When the cover of an air regulator is screwed down, its turning end face would drag and wrinkle the rubber diaphragm that it clamps, so a separate part must lie between them and stay still. Counting up from the body's ledge, which is 43 mm inside and 48.5 mm outside, the diaphragm has a 1.2 mm web and a rim bead, 45.4 to 48 mm across and 2 mm high, that seals when squeezed to 1.6 mm; the cover's face, 41.6 to 48 mm across, stops at 2.8 mm. The diaphragm's moving fold reaches out to 39.7 mm across and must stay free, air at up to 12 bar pushes the web upward, temperatures run from -10 to 60 °C, and production is 60,000 a year.

The cover has to slide on this ring more easily than the ring slides on rubber. Acetal against the greased cover does that, and moulding gives the stepped section in one shot. The mould parts at the top face, so no parting line crosses the faces that press on the rubber.

Over the bead the ring is 1.2 mm thick, which fills the space between 1.6 and 2.8 mm and squeezes the bead by a fifth. Further in, a lip reaches down to 1.05 mm and pinches the web by 0.15 mm against the ledge.

The lip continues inward past the ledge to a 40.4 mm bore. It backs the web there against 1.2 MPa × 170 mm² = 204 N, and still clears the fold by about 0.5 mm. Its lower inner edge has a 0.8 mm radius, because the rubber flexes beside it. At 48.1 mm outside, the ring drops into the body with 0.2 mm to spare all round.

The part in build123d (millimetres):

```python
"""Slip ring. Lies still on the diaphragm's bead while the bonnet turns."""

from build123d import *

WEB_T = 1.2
BEAD_W = 1.3
BEAD_GAP = 1.6
DIAPHRAGM_D = 48
WORKING_D = 36
FOLD_R = 1
SLIP_D, SLIP_T, WEB_PINCH = 48.1, 1.2, 0.15


def section(*corners, plane=Plane.XZ):
    """A closed outline from corners (radius, height); a third number rounds that corner."""
    with BuildSketch() as outline:
        with BuildLine():
            Polyline(*[corner[:2] for corner in corners], close=True)
        make_face()
        for x, y, radius in (corner for corner in corners if len(corner) == 3):
            fillet(outline.vertices().sort_by_distance((x, y, 0))[0], radius)
    return plane * outline.sketch


bore, bead, lip, top = WORKING_D / 2 + FOLD_R + WEB_T, DIAPHRAGM_D / 2 - BEAD_W, WEB_T - WEB_PINCH, BEAD_GAP + SLIP_T
with BuildPart() as ring:
    revolve(section((bore, lip, 0.8), (bead - 0.3, lip), (bead - 0.2, BEAD_GAP), (SLIP_D / 2, BEAD_GAP), (SLIP_D / 2, top), (bore, top)))

result = ring.part
```
